Job: hold a pump's main circuit board upright in the slot between the motor drive and the side panel. Datum: mounting plane z = 0, head's front face y = 0; mm.

- The drive's flank is at x 33.5, the side panel at x 51.5, the floor's top at z 2, the head's underside at z 68.5. The floor is flat up to x 47.5; there it bends up into a rail, with its inner face at x 49.5 and its top at z 11.5.
- Board: 90 x 61 x 1.6, its rear face at x 40, its lower edge at z 6.5, components toward the panel. M3 fixing holes at y 22 and 72, z 12 and 62.
- M3 screws come up through the floor at x 42.2, y 26 and 68, and end at z 6.
- Pushing on plugs loads the board with 20 N toward the drive, at worst at its upper holes.
- The board must be removable with its carrier. Dry, 18 to 30 °C.
- Yearly need: 1,500.

An L of 1.5 mm 304 does this with one bend after laser cutting. Its upright wall starts at x 34, 0.5 from the drive, and ends at z 68, 0.5 under the head.

Only 6.5 separates the drive from the board, so the four 4.2 holes take self-clinching standoffs, 6 long, that end flush with the wall's rear. Loose screws would put heads against the drive.

The wall is 62 long, which leaves 6 beyond the board's holes at each end. At its foot the plug load gives 20 × 60 = 1,200 N mm on 62 × 1.5²/6 = 23 mm³, or 52 MPa.

The foot turns toward the side panel, under the board, and is 13 wide overall. It has two more 4.2 holes for clinch nuts. These are 1.5 high and reach z 5; the screws' tips, at z 6, stay 0.5 below the board's lower edge. The floor screws can then be driven from outside without holding a nut.

Carrier and board come out upward, after the head is taken off. Under the head they are shut in: the foot would have to rise 9.5 to pass the rail, and has 0.5. Tilting doesn't help, as the L is √(13² + 66²) = 67.3 from toe to top, and floor and head are 66.5 apart.

The model, in CadQuery:

```python
"""Board carrier.

z = 0 is the floor's top, 2 above the mounting plane; x = 0 is the wall's rear, which stands at x 34 in the pump. y is the pump's own.
"""

import cadquery as cq

FRAME_T = 2
BRACKET_T = 1.5
CARRIER_X, CARRIER_Y0, CARRIER_Y1, CARRIER_FOOT, CARRIER_H = 34, 16, 78, 13, 66
MAIN_AT = (55, 37)
MAIN_HOLES = [(u, v) for u in (-33, 17) for v in (-25, 25)]
MAIN_SCREWS = [(MAIN_AT[0] + u, MAIN_AT[1] + v) for u, v in MAIN_HOLES]
CARRIER_SCREWS = [(CARRIER_X + 8.2, y) for y in (CARRIER_Y0 + 10, CARRIER_Y1 - 10)]
CLINCH_D = 4.2

t, y0, y1 = BRACKET_T, CARRIER_Y0, CARRIER_Y1

carrier = (
    cq.Workplane("XZ", origin=(0, y0, 0))
    .moveTo(CARRIER_FOOT, 0)
    .lineTo(2 * t, 0)
    .tangentArcPoint((0, 2 * t), relative=False)
    .lineTo(0, CARRIER_H)
    .lineTo(t, CARRIER_H)
    .lineTo(t, 2 * t)
    .tangentArcPoint((2 * t, t), relative=False)
    .lineTo(CARRIER_FOOT, t)
    .close()
    .extrude(-(y1 - y0))
)

foot_holes = (
    cq.Workplane("XY")
    .pushPoints([(x - CARRIER_X, y) for x, y in CARRIER_SCREWS])
    .circle(CLINCH_D / 2)
    .extrude(t)
)
board_holes = (
    cq.Workplane("YZ")
    .pushPoints([(y, z - FRAME_T) for y, z in MAIN_SCREWS])
    .circle(CLINCH_D / 2)
    .extrude(t)
)

result = carrier.cut(foot_holes).cut(board_holes)
```
